An enclosed power supply, 215 mm long, 115 mm wide and about 0.7 kg, has threads only in its underside, yet it must be fitted and changed from above in a kiosk. Measured from its centre, those M4 threads lie at ±75 mm along and ±25 mm across, and take 3 mm of screw at most. The 3 mm steel floor below has M4 nuts at ±70 mm across, on the centreline, and 8.2 mm holes under the four threads. The kiosk is carried in vans, so allow for jolts of 5 g; 1,200 are needed a year.

The threads face down and the technician stands above, so an adapter goes between: screwed to the supply on the bench, then to the floor through ears that stand clear of the case.

A flat blank is enough. The case ends 57.5 mm from the centre, and the ears' screws sit at 70 mm. With a 7.6 mm head that leaves 8.7 mm beside the case for a driver.

Thickness follows from the screw. An M4 × 6 through 3 mm of plate enters the supply by exactly the 3 mm allowed. Its head, 2.2 mm high, disappears into the floor's 8.2 mm hole, so the plate lies flat. A jolt of 5 g makes about 35 N, which is nothing for 3 mm steel.

The body is 70 × 170 mm, and the ears are 20 mm wide. Galvanised sheet needs no paint after laser cutting. The ear holes are 5.5 mm, to take up tolerance in the floor.

The model, in OpenSCAD:

```openscad
// Supply plate. Screwed under the supply on the bench, and to the base plate from above.

$fn = 96;

M4_CLEAR = 4.5;
SUPPLY_HOLES = [150, 50];
SUPPLY_PLATE = [70, 170, 3];
SUPPLY_EAR = 70;

corner_r = 5;
ear_d = 20;
eps = 0.01;

function grid(dx, dy) = [for (i = [-1, 1], j = [-1, 1]) [i * dx / 2, j * dy / 2]];

function pair(dx) = [[-dx, 0], [dx, 0]];

// Holes through the plate.
module drill(places, d) {
    for (p = places)
        translate([p[0], p[1], -eps])
            cylinder(d = d, h = SUPPLY_PLATE[2] + 2 * eps);
}

module outline() {
    offset(r = corner_r)
        square([SUPPLY_PLATE[0] - 2 * corner_r, SUPPLY_PLATE[1] - 2 * corner_r], center = true);
    hull()
        for (p = pair(SUPPLY_EAR))
            translate(p) circle(d = ear_d);
}

difference() {
    linear_extrude(height = SUPPLY_PLATE[2]) outline();
    drill(grid(SUPPLY_HOLES[1], SUPPLY_HOLES[0]), M4_CLEAR);
    drill(pair(SUPPLY_EAR), M4_CLEAR + 1);
}
```
